- Task: press the outer rings of a ball screw's two thrust bearings against a ledge, and hold them there under 1,350 N.
- Datum: screw axis and the bearings' lower face; depths run downward.
- Housing bore: 28.5 mm wide to a depth of 3 mm, then threaded M30 x 1.5 to a depth of 12 mm, then 32 mm wide. Its mouth is 57 mm down. The part goes in from below, over the screw's end, which is at most 12 mm thick and reaches 29 mm down.
- Bearing: outer ring 28 mm outside, and about 24.4 mm inside at this face.
- A lock nut, 22 mm across and 8 mm long, turns with the screw directly under the inner ring. It must not touch.
- An M3 set screw comes in from the side, 2 mm below the datum, to lock the part.
- A shaft coupling, 25 mm across, begins 17 mm down.
- Tightened once, with the motor off; greased, at room temperature.
- 300 a year.

The ring has to push evenly all round, or it would tilt the bearings. I turn it from 303 stainless, which cuts cleanly, with nose and thread in one chucking so that the pressing face is square to the thread.

- It is 12 mm high: 8 mm of M30 x 1.5 thread and a plain nose of 27.5 x 4 mm. The nose passes the 28.5 mm bore and meets only the bearing's outer ring.
- The bore is 24 mm, so the turning lock nut has 1 mm free all round.
- In the nose, 1,350 N gives 1,350 / 142 = 9.5 N/mm².
- The set screw lands in the middle of the nose's height. It bears on plain metal and does not bruise the thread, so the ring can still be unscrewed.
- A slot 3 mm wide and 2 mm deep crosses the lower face, as the housing leaves no room round the outside. It lies 45 mm up the bore, out of reach of an ordinary pin spanner. It takes a tube of 28 x 24 mm, over 45 mm long, with two lugs on its end that pass inside the housing's thread, 28.4 mm wide at its core, which goes over the screw's end before the coupling is fitted.
- Chamfers of 1 mm help the thread to start.

CAD program (OpenSCAD, mm):

```openscad
// Thrust ring. Threaded M30 x 1.5; its nose presses the thrust bearings' outer rings against the housing's ledge.
// Heights run up from the slotted lower face; the bearings' lower face, the brief's datum, is at z = 12.

$fn = 96;

TOWER_LEDGE = 24;
THRUST_THREAD = 30;
THRUST_RING_H = 12;
THRUST_NOSE = [27.5, 4];  // diameter, height
SPANNER_SLOT = 3;

slot_depth = 2;
thread_chamfer = 1;
eps = 0.01;

shoulder = THRUST_RING_H - THRUST_NOSE[1];

module ring() {
    rotate_extrude()
        polygon([
            [TOWER_LEDGE / 2, 0],
            [THRUST_THREAD / 2 - thread_chamfer, 0],
            [THRUST_THREAD / 2, thread_chamfer],
            [THRUST_THREAD / 2, shoulder - thread_chamfer],
            [THRUST_THREAD / 2 - thread_chamfer, shoulder],
            [THRUST_NOSE[0] / 2, shoulder],
            [THRUST_NOSE[0] / 2, THRUST_RING_H],
            [TOWER_LEDGE / 2, THRUST_RING_H]
        ]);
}

module spanner_slot() {
    translate([-THRUST_THREAD / 2 - eps, -SPANNER_SLOT / 2, -eps])
        cube([THRUST_THREAD + 2 * eps, SPANNER_SLOT, slot_depth + eps]);
}

difference() {
    ring();
    spanner_slot();
}
```
